- The outer part of a drone's rotor arm, on the two arms that also carry a spray head and a radiator.
- Datum: the floor of the hinge's socket; x outward along the arm.
- Hinge socket: 40.1 mm bore, 53 mm deep, with a 4 mm locating pin from the side at x = 26.5.
- Motor clamp: 40.1 mm bore, from x = 432 to 516, with a 4 mm pin from the same side at x = 509. The rotor's axis is at x = 485.
- Power leads run inside and rise into a speed controller at x = 350, through an opening about 20 mm wide. The spray head's 3 mm lead leaves downward at x = 357.
- Two straps round the arm, at x = 75 and 295, hold a 0.8 kg radiator.
- Peak thrust 265 N, upward.
- Outdoors and wet. 200 a year.

Both clamps and the radiator's straps want a plain 40 mm round, and the leads want a hollow one, so this is a length of drawn tube. Thrust bends it most at the socket's mouth: 265 N x 432 mm = 114 N m. In 6061 with a 1.5 mm wall that gives 68 MPa, against a yield of about 240 MPa. The tube weighs only 0.25 kg.

It is sawn to 516 mm, which fills the motor clamp to its end. Two 4.1 mm holes on one side take the locating pins, so the motor stands upright.

The 20 mm opening for the power leads is in the top, and an 8 mm one for the spray head's lead is underneath. They weaken the tube where the moment has fallen to 36 N m, a third of that at the socket. All holes are drilled in one jig. Paint covers only the length between the clamped seats.

CAD program (CadQuery, mm):

```python
"""Spray arm tube."""

import cadquery as cq

ROTOR_R = 925
FOLD_R = 400
TUBE_D = 40
OUTER_WALL = 1.5
INNER_TUBE = (112, 382)                          # from and to, along the arm
OUTER_TUBE = (440, 956)
CLOCK_D = 4
CLOCK_PLAY = 0.1
LEAD_HOLE_R, LEAD_HOLE_D = 790, 20               # leads rise into the controller
DROP_HOLE_R, DROP_HOLE_D = 797, 8                # the atomizer's lead leaves the tube in a bead of sealant
BLOCK_L = 56
BLOCK_R = INNER_TUBE[0] + BLOCK_L / 2
TONGUE_CLOCK, FORK_CLOCK = -28, 66.5
MOUNT_CLOCK = 24


def rod(d, start, end):
    """A cylinder from start to end."""
    way = end - start
    return cq.Workplane(cq.Plane(origin=start, normal=way)).circle(d / 2).extrude(way.Length)


def tube_holes(outer):
    """Diameter, place along the arm and side of each hole in an arm tube."""
    pin = CLOCK_D + CLOCK_PLAY
    if not outer:
        return [(pin, BLOCK_R, (0, 0, 1)), (pin, FOLD_R + TONGUE_CLOCK, (0, 1, 0))]
    return [(pin, FOLD_R + FORK_CLOCK, (0, 1, 0)), (pin, ROTOR_R + MOUNT_CLOCK, (0, 1, 0)), (LEAD_HOLE_D, LEAD_HOLE_R, (0, 0, 1))]


SPRAY_TUBE_HOLES = tube_holes(True) + [(DROP_HOLE_D, DROP_HOLE_R, (0, 0, -1))]
span = OUTER_TUBE
wall = OUTER_WALL
holes = SPRAY_TUBE_HOLES

p = (
    cq.Workplane("YZ")
    .circle(TUBE_D / 2)
    .circle(TUBE_D / 2 - wall)
    .extrude(span[1] - span[0])
)
for d, r, side in holes:
    at = cq.Vector(r - span[0], 0, 0)
    p = p.cut(rod(d, at, at + cq.Vector(side) * TUBE_D))

result = p
```
